- Keeps a rechargeable cell from moving inside a child's lamp that gets knocked about.
- The cell is a sleeved cylinder, 18.6 across and 69 long, 42 g, lying on a 4 mm foam pad. Held down, it should squeeze the pad by about 1.1 mm.
- Packs from 18.4 to 19.6 across must fit.
- Two screw bosses stand at mid-length, one each side of the cell, 27.2 apart. Their tops are 2.4 above the axis of the squeezed-down cell. They take 2.6 x 8 tapping screws from above.
- The sleeve must not be cut. 50,000 lamps a year, one each.

Foam below gives the spring, so the part above can be stiff and simple: an arch of moulded ABS with two feet.

- The arch is bored to 19.8, so even a 19.6 pack lies inside it. Its crown sits where an 18.6 cell has pushed the pad down by 1.1 mm; thicker packs squeeze the foam further.
- It is 10 wide and 2 thick. That spreads the pressure over the sleeve, where a wire or narrow band could cut in.
- The feet rest on the bosses and stop the screws, so the squeeze does not depend on how hard they are driven.
- Two 3 mm holes, 27.2 apart, clear the threads.
- The ends are rounded to 2 mm and the sides drafted by 1°. The arch stays on the core, and the tool has two plates and no slide.

The part in OpenSCAD (millimetres):

```openscad
// Cell strap. It presses the cell down into the foam. The origin is on the axis of the 19.8 bore, 0.6 below the axis of an 18.6 cell held down, so the feet rest on the bosses at z = 3.

$fn = 96;

WALL = 2;
DRAFT = 1;
FAR = 120; // beyond every piece
CLEAR = 3;
BOSS = 5.5;
BAY_D = 19.8;
STRAP_W = 10;
STRAP_SPAN = 27.2;

foot = 3;
top = BAY_D / 2 + WALL;
corner = 2;

module profile() {
    difference() {
        union() {
            circle(top);
            translate([-FAR / 2, foot]) square([FAR, WALL]);
        }
        circle(d = BAY_D);
    }
}

module drafted_block(length, width, height, r) {
    hull()
        for (x = [-1, 1], y = [-1, 1])
            translate([x * (length / 2 - r), y * (width / 2 - r), 0])
                cylinder(h = height, r1 = r, r2 = r - height * tan(DRAFT));
}

module strap() {
    difference() {
        intersection() {
            rotate([90, 0, 0])
                linear_extrude(2 * STRAP_W, center = true) profile();
            translate([0, 0, foot])
                drafted_block(STRAP_SPAN + BOSS + 1, STRAP_W, top, corner);
        }
        for (x = [-1, 1])
            translate([x * STRAP_SPAN / 2, 0, 0])
                cylinder(h = 2 * top, d = CLEAR, center = true);
    }
}

strap();
```
